- Threaded outlet in the floor of a 50 L steel tank, so that the degreaser can be let out without tipping the tank.
- The tank's floor is flat, 1.2 mm thick, with an 18.2 mm hole. The joint to it must be permanent and leak-tight.
- A bought plug closes the outlet from below: M14 x 1.5, 12 mm long under a 19 mm collar. An O-ring, 13 mm inside and 2 mm thick, seals under that collar.
- The plug is tightened with about 10 N m, and taken out and refitted for years.
- As little fluid as possible should stay behind round the outlet.
- Need: 20,000 a year.

A 1.2 mm floor is thinner than one turn of an M14 x 1.5 thread, so the thread needs a body of its own. I turn it from bar in S235. Free-cutting steel would machine faster, but its sulphur or lead spoils a tight weld.

The body is 25 mm across and 12 mm high, and hangs below the floor. An 18 mm pilot, 1.2 mm high, centres it in the hole and ends flush with the floor inside. A boss that stood proud would dam up a puddle. Outside the hole a 3.4 mm wide shoulder bears on the tank, and the weld runs round it.

The thread runs through, so the plug's whole thread can engage. Below it a seat 17.4 mm across and 1.55 mm deep holds the O-ring. The collar closes on the boss's face and squeezes the 2 mm ring by 0.45 mm, or 22%, however hard the plug is tightened. The thread is masked when the tank is coated.

The part in FreeCAD (millimetres):

```python
"""Drain boss."""

import FreeCAD as App
import Part
from FreeCAD import Vector

TANK_T = 1.2
BOSS_D = 25
BOSS_H = 12
BOSS_PILOT = 18
DRAIN_M = 14
SEAL_SEAT_D = 17.4
SEAL_SEAT_H = 1.55

bottom = Vector(0, 0, -BOSS_H)

boss = Part.makeCylinder(BOSS_D / 2, BOSS_H, bottom)
boss = boss.makeChamfer(0.5, [e for e in boss.Edges if abs(e.CenterOfMass.z + BOSS_H) < 1e-4])
boss = boss.fuse(Part.makeCylinder(BOSS_PILOT / 2, TANK_T))

drain = Part.makeCylinder(DRAIN_M / 2, BOSS_H + TANK_T + 2, bottom - Vector(0, 0, 1))
seal_seat = Part.makeCylinder(SEAL_SEAT_D / 2, SEAL_SEAT_H + 1, bottom - Vector(0, 0, 1))
boss = boss.cut(drain).cut(seal_seat).removeSplitter()

result = boss
Part.show(result)
```
